This shaft carries an overhung track wheel of a toy tank and turns it at up to 95 rpm. All places are along its axis from the closed floor of the inner bearing. Bearings of 4.06 mm bore lie at 0 to 5 and 29.2 to 34.2 mm. A plastic gear with a 3.95 mm bore is pressed on from 5.3 to 15.5. The wheel's ABS hub runs from 34.5 to 62.5, with a hexagonal socket, 3.46 mm across flats, from 52.5 to 60.5 and a 2.2 mm hole beyond it. The wheel must come off with a screwdriver. The gear brings 0.14 N m at stall, and the track and the toy's weight load the wheel with 9 N at 56 mm. Indoor air; 60,000 a year.

At the outer bearing the wheel's load bends the shaft with 9 x 22 = 200 N mm. In a 4 mm section that is 32 MPa, so soft steel is enough and nothing needs hardening for normal driving.

That allows cold heading from wire, which forms the hexagon in the die without cutting. C10C is made for it, and zinc plating keeps off rust. The shaft is 60 mm long and, but for a knurl under the gear, keeps one diameter up to the hexagon, so gear, bearings and wheel all go on from an end.

Under the gear, a smooth shaft would carry the drive by friction alone. The 0.05 mm by which the acetal bore is tight gives about 17 MPa when new, but in time only about a third of that is left. At 6 MPa and a friction of 0.1, the 6.5 mm of tight bore, 82 mm² round the shaft, hold 0.1 x 6 x 82 x 2 = 98 N mm. Stall brings 140, so the gear would slip. The shaft therefore has a straight knurl of 24 ridges from 10 to 15 mm, rolled up to 4.1 mm across. No bearing has to pass it. The ridges bite about 0.05 mm into the acetal, which gives them 24 x 0.05 x 5 = 6 mm² of flank. Stall pushes on that with 140 / 2 = 70 N, or 12 MPa, and acetal bears about 60. The model shows the knurl as a plain band.

The hexagon is 3.4 mm across flats and 8 mm long. Its corners measure 3.93 mm, just inside the round. At stall it presses on the ABS with about 9 MPa at its corners. An M2 thread, 5 mm deep, in the end takes the screw that holds the wheel. Around that hole the steel sees about 21 MPa in torsion. Both ends are chamfered to lead the parts on.

The model, in build123d:

```python
"""Drive shaft. The floor of the inner bearing is at Z = 53.5, and Z grows toward the wheel."""

from build123d import *

AXLE_D = 4
HEX_Z, HEX_AF = (106, 114), 3.4
SHAFT_Z, SHAFT_TAP = 54, (5, 6.5)  # M2: depth of thread and of hole
SHAFT_KNURL = (63.5, 68.5, 4.1)  # under the gear: from, to, across; 24 straight ridges, drawn as a plain band


def turned(*profile, at=(0, 0)):
    """A body of revolution about Z through the points (r, z)."""
    return Solid.revolve(Face(Wire.make_polygon([(r, 0, z) for r, z in profile])), 360, Axis.Z).moved(Location(at))


def shaft_profile():
    r, (start, stop, across) = AXLE_D / 2, SHAFT_KNURL
    return [(0, SHAFT_Z), (r - 0.3, SHAFT_Z), (r, SHAFT_Z + 0.4), (r, start), (across / 2, start), (across / 2, stop), (r, stop),
            (r, HEX_Z[1] - 0.5), (r - 0.4, HEX_Z[1]), (0, HEX_Z[1])]


end, (thread, hole) = HEX_Z[1], SHAFT_TAP
with BuildPart() as shaft:
    with BuildSketch(Plane.XZ):
        Polygon(*shaft_profile(), align=None)
    revolve(axis=Axis.Z)
    with BuildSketch(Plane.XY.offset(HEX_Z[0])):
        Circle(AXLE_D)
        RegularPolygon(HEX_AF / 2, 6, major_radius=False, mode=Mode.SUBTRACT)
    extrude(amount=end - HEX_Z[0], mode=Mode.SUBTRACT)
    add(turned((0, end), (1, end), (1, end - thread), (0.8, end - thread), (0.8, end - hole), (0, end - hole - 0.48)), mode=Mode.SUBTRACT)

result = shaft.part
```
